We need a small screw anchor that is welded to a steel frame and holds removable covers. One set uses ten on the robot's chassis and eight behind the station's doors, so 2,160 a year.

The cover, or at four of the door's places a spacer sleeve, lies flat on the anchor's face. Its M5 screw stands square to that face, 17 mm from the steel surface that the anchor is welded to. Cover sheets are 1.5 to 4 mm thick, and the screws reach 4.8 to 8.5 mm past them. The screw must go in from the cover's side alone, as nobody can hold a nut behind.

The worst load is at the electronics shelf: 11 kg on four anchors, taken three times for bumps, so about 80 N along the screw. Indoors, dry. The anchor is coated together with its frame.

A piece of flat bar does this job: mild steel S235, because it is welded to a steel frame, sawn to length, drilled and tapped M5. There is nothing to bend and no loose nut.

The bar is 30 x 5 mm and 27 long. The thread sits 17 mm from the welded end, as the brief asks, and 10 mm from the free end. Five millimetres gives six turns of M5, and longer screws simply pass through.

At the weld, 80 N on a 17 mm lever makes 1,360 N mm. The section is 30 × 5²/6 = 125 mm³, so the stress is 11 MPa. The 30 mm width gives the weld its length and keeps the tab from twisting as the screw is tightened. The thread is plugged when the frame is powder-coated.

CAD program (build123d, mm):

```python
"""Cover tab. z = 0 is the face that the cover lies on; it is welded at its end toward -y."""

from build123d import *

TAB = (30, 27, 5)
TAB_HOLE = 17
Z = Vector(0, 0, 1)
HIGH = (Align.CENTER, Align.CENTER, Align.MAX)


def holes(d, depth, way, points, sunk=0):
    """Holes that enter at the points from the side of way; sunk is the size of a countersink."""
    with Locations(*[Plane(Vector(p), z_dir=way) for p in points]):
        Cylinder(d / 2, depth, align=HIGH, mode=Mode.SUBTRACT)
        if sunk:
            Cone(d / 2, sunk / 2, (sunk - d) / 2, align=HIGH, mode=Mode.SUBTRACT)


def block(x, y, z, mode=Mode.ADD):
    """A box between two values on each axis."""
    with Locations((sum(x) / 2, sum(y) / 2, sum(z) / 2)):
        Box(abs(x[1] - x[0]), abs(y[1] - y[0]), abs(z[1] - z[0]), mode=mode)


w, h, t = TAB
with BuildPart() as part:
    block((-w / 2, w / 2), (-TAB_HOLE, h - TAB_HOLE), (-t, 0))
    holes(5, t, Z, [(0, 0, 0)])

result = part.part
```
